- Hangs a robot's telescopic shaft from the hub on its gearbox. The complete shaft must come off from below.
- Datum: centre of the universal joint; z up, x along this fork's pin.
- Hub: flat face at z = 34, 64 mm across, with a 28 mm spigot standing 3 mm down. Four M5 threads on a 52 mm circle, 25° either side of x; a 5 mm dowel at 90°, standing out 6 mm.
- Joint: 21.9 mm cross, 8 mm pin 36 mm long, flanged bushes 10 mm outside with 1 mm flanges.
- The shaft's own fork is 36 mm across, its ears end 8 mm past the centre, and it leans up to 58°.
- Peak torque 18 N m, 23 at the pins.
- 150 a year.

To come off from below, the joint needs its screws outside the fork. So this piece is a fork with a flange, turned from one slug of 7075 and then milled.

The flange is 64 mm across and 7 mm thick. The M5 heads, 8.5 mm wide, sit 3.7 mm clear of the 36 mm fork, beside the ears, where a driver can pass the leaning shaft. A recess 3.5 mm deep takes the hub's spigot, half a millimetre deeper than the spigot is long, so the flat faces meet first.

The other fork's corners swing on a radius of √(18² + 8²) = 19.7 mm, so the gap's floor lies at 20 mm. The gap is 24 mm wide for the cross and the two bush flanges. Ears with an 8 mm end radius leave 3 mm of metal round each 10 mm bush.

The part in FreeCAD (millimetres):

```python
"""Drive yoke."""

import math

import FreeCAD as App
import Part
from FreeCAD import Vector

CLEAR = {3: 3.4, 4: 4.5, 5: 5.5, 6: 6.6, 8: 9, 16: 17.5}
LEAD_IN = 0.5
FORK_D, EAR_R, FORK_GAP, FORK_THROAT, FORK_FLATS, FORK_ROOT_R = 36, 8, 24, 20, 27, 3
CROSS_PIN = (8, FORK_D)
BUSH = (CROSS_PIN[0], 10, 5, 15, 1)
COUPLING_D = 64
COUPLING_PCD = 52
COUPLING_FACE = 34
COUPLING_DOWEL = (5, 12)
DRIVE_HUB_D, DRIVE_SPIGOT, COUPLING_SPREAD = 28, 3, 25  # the screws stand in pairs by the ears, where a driver passes the leaning shaft


def turned(xy, degrees):
    p = App.Rotation(Vector(0, 0, 1), degrees).multVec(Vector(*xy, 0))
    return p.x, p.y


def sink(shape, places, z, d, depth, lead_in=0):
    """Flat-bottomed holes that go down from height z."""
    for x, y in places:
        shape = shape.cut(Part.makeCylinder(d / 2, depth, Vector(x, y, z - depth)))
        if lead_in:
            shape = shape.cut(Part.makeCone(d / 2, d / 2 + lead_in, lead_in, Vector(x, y, z - lead_in)))
    return shape


def fork(hub, bush):
    """A yoke whose ears lie on the x axis; hub: the solid at the fork's back."""
    far, r = FORK_D, FORK_ROOT_R

    def at(y, z):
        return Vector(-far, y, z)

    # the ears seen along x: round ends, flat cheeks and filleted roots
    bend = r * (1 - math.sqrt(0.5))
    root = FORK_FLATS - r
    outline = Part.Wire([
        Part.Arc(at(-EAR_R, 0), at(0, -EAR_R), at(EAR_R, 0)).toShape(),
        Part.LineSegment(at(EAR_R, 0), at(EAR_R, root)).toShape(),
        Part.Arc(at(EAR_R, root), at(EAR_R + bend, FORK_FLATS - bend), at(EAR_R + r, FORK_FLATS)).toShape(),
        Part.LineSegment(at(EAR_R + r, FORK_FLATS), at(-EAR_R - r, FORK_FLATS)).toShape(),
        Part.Arc(at(-EAR_R - r, FORK_FLATS), at(-EAR_R - bend, FORK_FLATS - bend), at(-EAR_R, root)).toShape(),
        Part.LineSegment(at(-EAR_R, root), at(-EAR_R, 0)).toShape(),
    ])
    ears = Part.Face(outline).extrude(Vector(2 * far, 0, 0))

    # the barrel's seam is turned to y, clear of the ears
    barrel = Part.makeCylinder(FORK_D / 2, FORK_FLATS + 2 * EAR_R, Vector(0, 0, -2 * EAR_R))
    barrel.rotate(Vector(0, 0, 0), Vector(0, 0, 1), 90)
    yoke = ears.common(barrel).fuse(hub).removeSplitter()

    gap = Part.makeBox(FORK_GAP, 2 * far, 2 * FORK_THROAT, Vector(-FORK_GAP / 2, -far, -FORK_THROAT))
    gap = gap.makeFillet(r, [e for e in gap.Edges if e.BoundBox.YLength > far])
    yoke = yoke.cut(gap)

    bore = Part.makeCylinder(bush[1] / 2, 2 * far, Vector(-far, 0, 0), Vector(1, 0, 0))
    return yoke.cut(bore)


def flange(d, z0, z1):
    """A flange with both edges of its rim broken."""
    disc = Part.makeCylinder(d / 2, z1 - z0, Vector(0, 0, z0))
    return disc.makeChamfer(LEAD_IN, [e for e in disc.Edges if isinstance(e.Curve, Part.Circle)])


COUPLING_SCREWS = [turned((COUPLING_PCD / 2, 0), ear + side * COUPLING_SPREAD) for ear in (0, 180) for side in (-1, 1)]
COUPLING_PIN = (0, COUPLING_PCD / 2)
DRIVE_FLANGE = flange(COUPLING_D, FORK_FLATS, COUPLING_FACE)
DRIVE_RECESS = DRIVE_SPIGOT + 0.5

thick = COUPLING_FACE - FORK_FLATS
yoke = fork(DRIVE_FLANGE, BUSH)
yoke = sink(yoke, [(0, 0)], COUPLING_FACE, DRIVE_HUB_D, DRIVE_RECESS, LEAD_IN)
yoke = sink(yoke, COUPLING_SCREWS, COUPLING_FACE, CLEAR[5], thick)
yoke = sink(yoke, [COUPLING_PIN], COUPLING_FACE, COUPLING_DOWEL[0], thick, LEAD_IN)

result = yoke.removeSplitter()
Part.show(result)
```
